Driver and front passenger rest their feet on a flat metal floor that gets wet and muddy. It needs a covering that grips and can be hosed down.

Positions are x back from the front axle and y from the centre line, with the driver at negative y. The toe board's foot ends at x 500 and the seat pedestal begins at x 833. The sills' lips lie on the floor from y 548 outward on both sides.

The floor has two openings for the pedal arms, from x 508 to 600: one at y −211 to −179, the other at y −81 to −49, both with 4 mm corners. A third, 36 mm square with 12 mm corners, gives access to the brake fluid and is centred at (670, −195). All must stay usable. The temperature runs from −10 to 40 °C, in sun. One a cart, 2,000 a year.

EPDM rubber suits a floor that is wet, sunlit and sometimes frozen. A flat sheet 3 mm thick is enough over metal, and its whole outline, openings included, is cut in one stroke with a rule die, so no mould is needed.

The top is ribbed, because smooth rubber is slippery under wet mud. The mat is cut from stock fine-ribbed EPDM sheet, 3 mm thick over ribs about 1 mm high, which leaves 2 mm of rubber under the grooves. The ribs run across the cart, so that they stand against a foot sliding forward and the grooves can be hosed out toward the sides. They are drawn 2 mm wide at a pitch of 4 mm; a stock sheet's own fine pitch will do, and needn't line up with the outline. The rule die cuts it like plain sheet, laid with its ribs along the mat's length.

The mat runs from x 502 to 830 and to y 545 on each side. That leaves 2 to 3 mm to the toe board, pedestal and sills, so it lies flat without being trimmed on the line. The outer corners have a 10 mm radius.

The three openings repeat those in the floor exactly. No rubber then overhangs an edge where a pedal arm could catch it, and the fluid cap can be reached with the mat in place. It has no fixing holes that would let water under; it is glued down.

The model, in CadQuery:

```python
"""Front mat."""

import cadquery as cq

FLOOR_T = 4
PEDAL_Y = (-210, -80)
PEDAL_X = 560
PEDAL_WIDTH = 30
RESERVOIR = (110, 15)
RIB_HEIGHT = 1
RIB_PITCH = 4  # as drawn here; the stock sheet's own fine pitch will do


def pedal_openings():
    """For the pedals' arms and the brake fluid's cap."""
    arms = (
        cq.Workplane("XY")
        .pushPoints([(PEDAL_X - 6, y + PEDAL_WIDTH / 2) for y in PEDAL_Y])
        .box(92, PEDAL_WIDTH + 2, FLOOR_T, centered=(True, True, False))
        .edges("|Z")
        .fillet(4)
    )
    cap = (
        cq.Workplane("XY")
        .center(PEDAL_X + RESERVOIR[0], PEDAL_Y[0] + RESERVOIR[1])
        .box(36, 36, FLOOR_T, centered=(True, True, False))
        .edges("|Z")
        .fillet(12)
    )
    return arms.union(cap)


def grooves():
    """Between the ribs, right across the cart."""
    return (
        cq.Workplane("XY", origin=((502 + 830) / 2, 0, 3 - RIB_HEIGHT))
        .rarray(RIB_PITCH, 1, (830 - 502) // RIB_PITCH, 1)
        .box(RIB_PITCH / 2, 2 * 545 + 10, 2 * RIB_HEIGHT, centered=(True, True, False))
    )


result = (
    cq.Workplane("XY")
    .center((502 + 830) / 2, 0)
    .box(830 - 502, 2 * 545, 3, centered=(True, True, False))
    .edges("|Z")
    .fillet(10)
    .cut(grooves())
    .cut(pedal_openings())
)
```
